Close the back of a servo actuator on a welding gun against water and spatter. The rear housing's face is 84 mm wide and reaches from 42 below the motor axis to 53 above it, with a 62 mm bore on the axis. From that axis, M4 threads are at (±26, −24) and (±22, 34). A pocket for an earth lug, 13 mm across at (−10, 34), breaks into the bore and must be covered too. The heads of four M6 screws, 10 mm across, stand on the face at (±35, −33) and (±35, 41) and must stay accessible. Two rails flank the housing at y = ±42 and project 3 mm past the face. A flat gasket, 0.8 mm thick when squeezed, goes between. Out of the bore stands an encoder 37 mm across, 7 mm proud; its plug reaches 11 mm, and a 4 mm lead has to turn back from there into the bore. The slack of a brake's 3 mm lead needs room beside it. There is no load beyond knocks. 200 a year.

The lead's turn sets the depth: a 58 mm room reaching 25 mm behind the housing's face leaves 14 mm beyond the plug for the cable to bend. Behind it is a 7 mm floor.

I mill the cap from 6061 and anodise it black; 200 a year won't carry a die-casting tool. Outside it is 76 mm wide, so it clears each rail by 4 mm. Its corners are cut off at 45°, passing the M6 heads by 1.4 mm above and 2.8 below, which lets the housing screws be tightened with the cap on.

A 61.9 mm spigot enters the bore by 2 mm and centres both cap and gasket. The M4 heads are sunk 12 mm, so spatter and knocks miss them and 30 mm screws reach 10 mm into the housing. Beside the two lower heads only about 1 mm of wall is left; it carries nothing. The back edges have 7 mm chamfers.

The part in CadQuery (millimetres):

```python
"""End cap. x runs forward along the motor axis, with the housing's face at x = -226; y and z are measured from that axis, z up."""

import cadquery as cq

NEAR, FAR = -1, 1
SIDES = (NEAR, FAR)
CAP_BACK = -258
REAR_BACK = -226
END_CAP_SIDE, END_CAP_EDGE = [(23, -34), (38, -19), (38, 29), (18, 49)], 7
END_CAP_SCREWS = [(s * y, z) for s in SIDES for y, z in ((26, -24), (22, 34))]
BRAKE_ROOM_D = 62
CAP_ROOM_D, CAP_ROOM_FLOOR = 58, CAP_BACK + END_CAP_EDGE
GASKET_GAP = 0.8


def symmetric(right):
    return right + [(-y, z) for y, z in right[::-1]]


def at_x(x):
    """A workplane across the motor axis, facing forward."""
    return cq.Workplane("YZ", origin=(x, 0, 0))


length = REAR_BACK - GASKET_GAP - CAP_BACK
cap = (
    at_x(CAP_BACK)
    .polyline(symmetric(END_CAP_SIDE))
    .close()
    .extrude(length)
    .faces("<X")
    .edges()
    .chamfer(END_CAP_EDGE)
)
cap = cap.union(at_x(CAP_BACK + length).circle((BRAKE_ROOM_D - 0.1) / 2).extrude(GASKET_GAP + 2))
cap = cap.cut(at_x(CAP_ROOM_FLOOR).circle(CAP_ROOM_D / 2).extrude(length))  # for the encoder, and the slack of its lead and the brake's

back = cq.Plane(origin=(CAP_BACK, 0, 0), xDir=(0, -1, 0), normal=(-1, 0, 0))
cap = cap.copyWorkplane(cq.Workplane(back)).pushPoints(END_CAP_SCREWS).cboreHole(4.5, 8, 12)

result = cap
```
